A camera head locks when a screw drives a sliding block between a fixed plate and a cup, which then grips a ball. You are to design the block.

Origin: the ball's centre; Y points toward the screw, Z up. The plate, bare aluminium, is flat with its underside at Z 19.5. The cup, in glass-filled nylon, has ramps that fall 35 degrees toward +Y and pass through Y 0, Z 15.2. They bear over 9.2 mm of width, between fences 12.5 mm apart. The M5 screw lies along Y at Z 15.5; at full lock its tip stands at Y 8.3 and pushes with about 750 N. Toward -Y there is room to Y -9.

The ball should get about 700 N. When the user opens the screw by half a turn, the block must let go by itself. Expect thousands of locks, with grease. One per head, 4,000 a year.

Will it let go? With greased faces at a friction of 0.15, each sliding face holds up to 8.5 degrees, 17 together, and the ramp has 35. So the block slides back. Pushed with 750 N it gives 750 / (tan 43.5° + 0.15) = 680 N on the ball.

The section is the same along the whole width, so I have it extruded in 6061 and saw off 12 mm pieces. Both working faces then come smooth from the die and need no milling. The 12 mm leave 0.25 mm to each fence.

The ramp runs from Y -4 to 4. Against 9.2 mm of cup width it carries roughly 10 MPa, which the nylon bears. The toe is 1.5 mm thick and the heel 7.1 mm, so the screw's tip meets a full face. The section's five corners are rounded by 0.5 mm. The edges at the two saw cuts are sharp as drawn and must be deburred, or they score the nylon and the plate.

The block stays bare and runs greased. Its wear on the plate and under the screw's tip is to be tested.

The part in OpenSCAD (millimetres):

```openscad
// Wedge.

$fn = 96;

SEAM = 22.5;
PLATE_T = 3;
WEDGE_Z = 15.2;
WEDGE_ANGLE = 35;
WEDGE_Y = [-4, 8.3];
WEDGE_W = 12;
FILLET_R = 0.5;

function on_ramp(y) = [y, WEDGE_Z - y * tan(WEDGE_ANGLE)];

module wedge_section() {
    toe = WEDGE_Y[0];
    heel = WEDGE_Y[1];
    top = SEAM - PLATE_T;
    low = on_ramp(-toe);

    offset(r = FILLET_R)
        offset(delta = -FILLET_R)
            polygon([on_ramp(toe), low, [heel, low[1]], [heel, top], [toe, top]]);
}

module wedge() {
    rotate([90, 0, 90])
        linear_extrude(height = WEDGE_W, center = true)
            wedge_section();
}

wedge();
```
